A 1.6 kg vacuum pump is carried between laboratory benches by a handle on its roof.

- The roof is 1.2 mm sheet, flat over 138 x 78 mm. Two 3.4 mm holes lie on its long centreline, 47 mm either side of the middle. M3 screws come up through them from inside, each with a 1 mm washer.
- The pump stands on suction cups. Pulling all four off the bench at once puts 230 N on the handle, straight up.
- Fingers must pass under the grip, with at least 15 mm of room.
- The pump's height limit leaves 42 mm above the roof.
- Hands are often wet, and the handle is wiped down daily. It must not rust or shed a coating.
- We need 3,000 a year. Our moulds and dies can't take a part more than 100 mm across.

With its feet, the handle is 113 mm long, too long for the moulds and dies. It is bent from 8 mm bar instead, which needs no such tool. Polished 304 stainless steel stands wet hands without a coating.

Taken as a beam on its two screws, the bar sees 230 x 94 / 4 = 5,400 Nmm, or 108 MPa. 304 yields at about 200. A 6 mm bar would see 255 MPa and bend.

The grip's underside is 17 mm above the roof, enough for fingers but not roomy. The legs lean at 42 degrees and are milled flat where they meet the roof.

The tapped holes are upright while the legs slope, so they can't start at the middle of each foot. They sit 3.5 mm further in, which puts the bar's axis across the hole at half its 6.3 mm depth. Drilled at the foot's middle, they would break out of the leg's side. The thread is 5.5 mm deep and the M3 x 6 screws enter 3.8, so they can't bottom.

CAD program (CadQuery, mm):

```python
"""Handle."""

from math import cos, radians, sin, tan
import cadquery as cq

HANDLE_D, HANDLE_SPAN, HANDLE_RISE, HANDLE_ANGLE, HANDLE_R = 8, 101, 21, 42, 14
HANDLE_SCREW_X, HANDLE_TAP, HANDLE_DRILL = 47, 5.5, 6.3  # the screws enter 3.8
GRIP_HALF = HANDLE_SPAN / 2 - HANDLE_RISE / tan(radians(HANDLE_ANGLE))

spare = HANDLE_D / tan(radians(HANDLE_ANGLE))
leg_x, leg_z = cos(radians(HANDLE_ANGLE)), sin(radians(HANDLE_ANGLE))
setback = HANDLE_R * tan(radians(HANDLE_ANGLE / 2))  # from corner to bend
bend_x, bend_z = GRIP_HALF + setback * leg_x, HANDLE_RISE - setback * leg_z

path = (
    cq.Workplane("XZ")
    .moveTo(-HANDLE_SPAN / 2 - spare, -HANDLE_D)
    .lineTo(-bend_x, bend_z)
    .tangentArcPoint((-GRIP_HALF + setback, HANDLE_RISE), relative=False)
    .lineTo(GRIP_HALF - setback, HANDLE_RISE)
    .tangentArcPoint((bend_x, bend_z), relative=False)
    .lineTo(HANDLE_SPAN / 2 + spare, -HANDLE_D)
)
start = cq.Plane(
    origin=(-HANDLE_SPAN / 2 - spare, 0, -HANDLE_D),
    xDir=(0, 1, 0),
    normal=(leg_x, 0, leg_z),
)
handle = cq.Workplane(start).circle(HANDLE_D / 2).sweep(path)

# the feet end flat on z = 0
handle = handle.intersect(
    cq.Workplane("XY").box(
        2 * HANDLE_SPAN, 2 * HANDLE_D, 2 * HANDLE_RISE, centered=(True, True, False)
    )
)

screws = cq.Workplane("XY").pushPoints([(-HANDLE_SCREW_X, 0), (HANDLE_SCREW_X, 0)])
handle = handle.cut(screws.circle(1.5).extrude(HANDLE_TAP))  # M3
handle = handle.cut(screws.circle(1.25).extrude(HANDLE_DRILL))

result = handle
```
